A dry-type transformer's 13.8 kV coils each need two terminals that bring the ends of the winding out to the connecting bars, which makes six per transformer and 240 a year. The winding's flat terminal face is 315 mm from the coil's axis; outside it, a link 30 mm wide and 8 mm thick and then a bar 40 mm wide and 6 mm thick are stacked on the terminal, both with 13.5 mm holes, and the back of the outer bar must lie 420 mm from the axis, level with its insulator. The terminal carries 48 A and up to 20 N of the link's weight, which acts as far as 235 mm out from the winding's face, next to a winding that may run 150 K above air of 40 °C.

The terminal has to fill the space from the winding's face to the back of the link: 420 − 8 − 315 = 97 mm. A plain round post does that, turned from copper bar, which conducts well and can be brazed to the winding's copper. Soft solder would be near its melting point at 190 °C.

The diameter is 28 mm. Current doesn't ask for it, since 48 A over 616 mm² is less than 0.1 A/mm². It gives the 30 mm link a seat over almost its full width, and leaves 8 mm of copper round an M12 thread. The link's 20 N acts up to 235 mm from the braze and bends the post with 20 × 235/2155 = 2.2 MPa, which is negligible even in soft copper.

The thread is 30 mm deep, so a bolt can engage well over its own diameter behind the 14 mm of bars. A 1 mm chamfer takes the burr off the contact end.

The part in CadQuery (millimetres):

```python
"""Coil post. z = 0 is on the winding's face, 315 mm from the coil's axis, and z points outward."""

import cadquery as cq

COIL_FACE = 315
TERMINAL_X = 420
LINK_T = 8

d = 28
length = TERMINAL_X - LINK_T - COIL_FACE
thread = 12
depth = 30

result = (
    cq.Workplane("XY")
    .circle(d / 2)
    .extrude(length)
    .faces(">Z")
    .edges()
    .chamfer(1)
    .faces(">Z")
    .workplane()
    .hole(thread, depth)
)
```
